At the tail of a motor spindle shaft, two bearings are held against a shoulder by one nut, which is what we need here. Springs push the bearings' outer rings rearward, and the balls pass that force to the inner rings, so the nut holds 180 N all the time. It turns at up to 18,000 rpm.

Measure rearward from the last inner ring, whose face is 25 mm inside and 32 mm outside. The outer ring beside it, 40 mm inside, does not turn. The shaft carries an M25 x 1 left-hand thread from 2 mm to its end at 9.5 mm.

A fixed hood covers the nut. It is 41 mm inside and its floor is at 11 mm, but it can move 1 mm closer. The hood comes off for bearing changes, and the nut is then reached from behind. The bearings are greased for life. We need 2,000 a year.

The hood sets the size. A nut 38 mm across and 9 mm long keeps 1.5 mm of air round it, and still has 1 mm behind it when the hood is at its closest.

The front end tapers from 38 mm to 31 mm over 1 mm. It therefore bears on the inner ring alone and cannot rub on the outer ring, which stands still.

Strength is no problem. The contact face is about 240 mm², so the springs cause 180 / 240 = 0.75 MPa. I choose 42CrMo4 because the fine thread and the spanner holes should survive repeated bearing changes. The nut is turned, threaded left-hand to match the shaft and blackened, and its front face is ground square to the thread so that it does not tilt the ring.

Four holes, 3 mm wide and 4 mm deep, take a pin spanner from behind. They are evenly spaced, for balance. Locking compound secures the thread, with no loose washer inside the hood.

The part in CadQuery (millimetres):

```python
"""Rear locknut."""

import cadquery as cq

EDGE = 0.3
REAR_BORE = 25  # 7005C
REAR_INNER = 32
REAR_LOCK_D = 38
REAR_LOCK_L = 9

# half section, turned about Z
nut = (
    cq.Workplane("XZ")
    .polyline([
        ((REAR_INNER - 1) / 2, 0),
        (REAR_LOCK_D / 2, 1),
        (REAR_LOCK_D / 2, REAR_LOCK_L),
        (REAR_BORE / 2, REAR_LOCK_L),
        (REAR_BORE / 2, 0),
    ])
    .close()
    .revolve(360, (0, 0), (0, 1))
)

# both ends of the bore, then the outer rim
nut = nut.edges("%CIRCLE").edges(cq.selectors.RadiusNthSelector(0)).chamfer(0.2)
nut = nut.faces(">Z").edges(cq.selectors.RadiusNthSelector(-1)).chamfer(EDGE)

# four blind holes for the pin wrench
nut = (
    nut.faces(">Z")
    .workplane(origin=(0, 0, REAR_LOCK_L))
    .polarArray(32 / 2, 0, 360, 4)
    .hole(3, 4)
)

result = nut
```
